Please draw a removable cover for the hose clamps on the crawler's rear arm. It keeps branches and slings off them, and gives the loose lines something to be tied to.

Lengths run from the arm's pin, heights from the arm's underside at the pin; under the clamps that underside lies 81 higher. The arm is a channel 100 wide outside, with side plates up to 173 high; from 475 on these bend outward. M8 threads wait in both plates at 280 and 420, 146 high. The clamps stand from 295 to 405. Above them lies a drain hose whose top is at 162. All lines leave at both ends, and rise steeply toward the robot.

No great load, but it lives under water and is handled with gloves. One per robot, 30 a year.

The cover slips over the arm like a lid, so I bend it as a channel, 102 wide inside, from 4 mm stainless 304. It runs from 245 to 455, past the clamps at both ends and short of the place where the side plates flare. The arm is itself 100 wide, and at that width inside, the scatter of brake and welding would make the cover jam. So it has 1 of play on each side; the bolts draw the sides in.

Its top lies 178 high inside, 16 over the drain hose. The sides hang down 52 and take the four M8 bolts in 9 mm holes, 36 below the top.

A hose that rises toward the robot would rub on a cut edge. So the top runs on at each end as a lip 80 wide, bent up by 15, and the hose meets a round bend. Four slots of 26 × 7 take cable ties.

Laser and brake need no tool of their own for 30 a year. The part is small enough to be tumbled, which takes the burrs off every edge, slots included.

CAD program (CadQuery, mm):

```python
"""Arm cover. Lies over the twin clamps, with a flared lip at each end.

x = 0 is the channel's end toward the robot, 245 from the arm's pin; z = 0 is the top's outer face, 182 high.
"""

import math

import cadquery as cq

ARM_W = 100
COVER_X0 = 245
COVER_L = 210
COVER_H = 52
COVER_T = 4
COVER_PLAY = 1  # on each side of the arm; the bolts draw the sides in
COVER_BOLT_XS = (280, 420)
COVER_BOLT_DOWN = 36
CLEAR = {3: 3.4, 4: 4.5, 5: 5.5, 6: 6.6, 8: 9, 10: 11, 12: 13.5, 16: 16.5, 20: 21}
BEND_R = {3: 4, 4: 5, 5: 6.5, 8: 12, 10: 15}  # inside radius by thickness

half, lip = ARM_W / 2 + COVER_PLAY + COVER_T, 40
r = BEND_R[COVER_T]

# channel, open below
inside = (
    cq.Workplane("XY", origin=(0, 0, -COVER_H))
    .box(COVER_L, 2 * (half - COVER_T), COVER_H - COVER_T, centered=(False, True, False))
    .edges("|X and >Z")
    .fillet(r)
)
channel = (
    cq.Workplane("XY", origin=(0, 0, -COVER_H))
    .box(COVER_L, 2 * half, COVER_H, centered=(False, True, False))
    .edges("|X and >Z")
    .fillet(r + COVER_T)
    .cut(inside)
)

# top sheet with its flared lips
flare = math.atan2(15, 20)
dx, dz = COVER_T * math.sin(flare), COVER_T * math.cos(flare)
miter = COVER_T * math.tan(flare / 2)
lips = (
    cq.Workplane("XZ", origin=(0, lip, 0))
    .polyline(
        [
            (COVER_L + 30, 15),
            (COVER_L + 10, 0),
            (-10, 0),
            (-30, 15),
            (-30 - dx, 15 - dz),
            (-10 - miter, -COVER_T),
            (COVER_L + 10 + miter, -COVER_T),
            (COVER_L + 30 + dx, 15 - dz),
        ]
    )
    .close()
    .extrude(2 * lip)
    .edges("|Y")
    .edges(cq.selectors.BoxSelector((-11, -1, -1), (COVER_L + 11, 1, 1)))
    .fillet(r)
    .edges("|Y and <Z")
    .fillet(r + COVER_T)
)

bolts = (
    cq.Workplane("XZ", origin=(0, half, 0))
    .pushPoints([(x - COVER_X0, -COVER_BOLT_DOWN) for x in COVER_BOLT_XS])
    .circle(CLEAR[8] / 2)
    .extrude(2 * half)
)

# slots for cable ties
slots = (
    cq.Workplane("XY", origin=(COVER_L / 2, 0, 0))
    .rarray(120, 44, 2, 2)
    .slot2D(26, 7)
    .extrude(-COVER_T)
)

result = channel.union(lips).cut(bolts).cut(slots)
```
